- Carries a short cylindrical electronics pod off the inside of an underwater vehicle's side plate. The same part should serve port and starboard.
- Datum: pod axis; x aft, z up.
- Pod: flat 130 mm aluminium end cap with six M5 threads, 9 mm deep, on a 53 mm radius, the first at x 53, z 0.
- Side plate: 12 mm thick, its inner face 14 mm from this part. Stainless M6 screws, 35 mm long under the head, come through it at (−39, 51), (−33, 20) and (−11, −38). Each passes a steel sleeve, 8 mm outside, in the side plate and an aluminium spacer, 12 mm outside, in the gap.
- A zinc anode, 30 mm diameter and 8 mm thick with an M6 screw, must be fitted in the 14 mm gap.
- A lead needs a tie point near the forward edge.
- Load: 3.2 kg pod, its centre 70 mm from the cap's face, at 5 g: 157 N.
- Sea water to 300 m. 24 a year.

Two screw patterns, one for the pod and one for the side plate, meet in a flat plate. It is laser-cut from 6061-T6 and black anodised, the same metal as the pod, so the two don't corrode each other. Threads are drilled and tapped afterwards.

The thickness follows from the screws. A 35 mm screw spends 12 mm in the side plate and 14 mm in the gap, which leaves 9 mm. At 10 mm thick, the plate takes all of it as thread and the tip stops 1 mm short of the cap.

At 136 × 134 mm it covers the whole cap. All holes go right through, so the plate works from either face and one part fits both sides.

The anode sits at (32, 8), between the cap screws. With its screw head it stands 11.3 mm high in the 14 mm gap. An M4 thread near the forward edge takes the tie.

At 5 g, 157 N acts 94 mm from the side plate: 14.8 N m. The middle screw is only 3.6 mm off the line through the other two, so the worst jolt is square to that line, nearly fore and aft. There the pod tips on the rims of the side plate's sleeves, 4 mm from the screws' axes: 14.8 N m / 3 / 4 mm is about 1230 N on each screw. Even in the softest stainless class, A4-50, an M6 screw yields only at 4.2 kN. The screws must be kept tight, since slack ones would let the pod rock.

The part in build123d (millimetres):

```python
"""Pod plate, drawn flat about the pod axis: x is aft, y is up (the brief's z) and z runs through the thickness.

POD_SCREWS, POD_TIE_HOLE and POD_TIE_SCREW are measured on the vehicle, where the pod axis lies at POD_X, POD_Z.
"""

from functools import cache
from math import cos, radians, sin, tan
from build123d import *

CLEAR = {2: 2.4, 2.5: 2.9, 3: 3.4, 4: 4.5, 5: 5.5, 6: 6.6, 8: 9}
CAP_BOLT_R = 53
POD_X = 38
POD_Z = 88
POD_PLATE = (136, 134, 10)
POD_SCREWS, POD_TIE_HOLE, POD_TIE_SCREW = [(-1, 139), (5, 108), (27, 50)], (-16, 48, 8), (-24, 115)
ANODE_AT = (32, 8)


def polar(r, angle):
    return r * cos(radians(angle)), r * sin(radians(angle))


def circle_of(r, count, z, start=0, place=Pos):
    """Places on a bolt circle."""
    return [place(*polar(r, start + k * 360 / count), z) for k in range(count)]


def outline(corners):
    """A face from corners, each rounded by its own radius."""
    if sum(a[0] * b[1] - b[0] * a[1] for a, b in zip(corners, [*corners[1:], corners[0]])) < 0:
        corners = corners[::-1]
    with BuildSketch(mode=Mode.PRIVATE) as sketch:
        with BuildLine():
            Polyline(*[c[:2] for c in corners], close=True)
        make_face()
        for x, y, radius in (c for c in corners if len(c) > 2):
            fillet(sketch.vertices().sort_by_distance((x, y, 0))[0], radius)
    return sketch.sketch


def oblong(x0, x1, y0, y1, radius=0):
    return outline([(x, y, radius) if radius else (x, y) for x, y in ((x0, y0), (x1, y0), (x1, y1), (x0, y1))])


def slab(face, start, end, mode=Mode.ADD, plane=Plane.XY):
    """Extrudes a face between two heights over a plane."""
    extrude(plane.offset(start) * face, amount=end - start, dir=plane.z_dir, mode=mode)


def bore(places, *steps, point=False):
    """Stepped holes, each step (diameter, depth) or (diameter, depth, lead-in), down from every place; point leaves the drill's cone."""
    section, top = [(0, 1), (steps[0][0] / 2 + sum(steps[0][2:]), 1)], 0
    for d, depth, *lead in steps:
        mouth = [(d / 2 + lead[0], top), (d / 2, top - lead[0])] if lead else [(d / 2, top)] * (top < 0)
        section, top = [*section, *mouth, (d / 2, -depth)], -depth
    section.append((0, top - point * steps[-1][0] / 2 / tan(radians(59))))
    cutter = Solid.revolve((Plane.XZ * outline(section)).face(), 360, Axis.Z)
    add([p * cutter for p in places], mode=Mode.SUBTRACT)


def on(z, points):
    return [Pos(x, y, z) for x, y in points]


@cache
def make_pod_plate():
    long, high, thick = POD_PLATE
    with BuildPart() as plate:
        slab(oblong(-long / 2, long / 2, -high / 2, high / 2, 6), 0, thick)
        bore(circle_of(CAP_BOLT_R, 6, thick), (CLEAR[5], thick))
        bore(on(thick, [ANODE_AT, *[(x - POD_X, z - POD_Z) for x, z in POD_SCREWS]]), (6, thick))
        for x, z, d in (POD_TIE_HOLE, (*POD_TIE_SCREW, 4)):
            bore([Pos(x - POD_X, z - POD_Z, thick)], (d, thick))
    return plate.part


result = make_pod_plate()
```
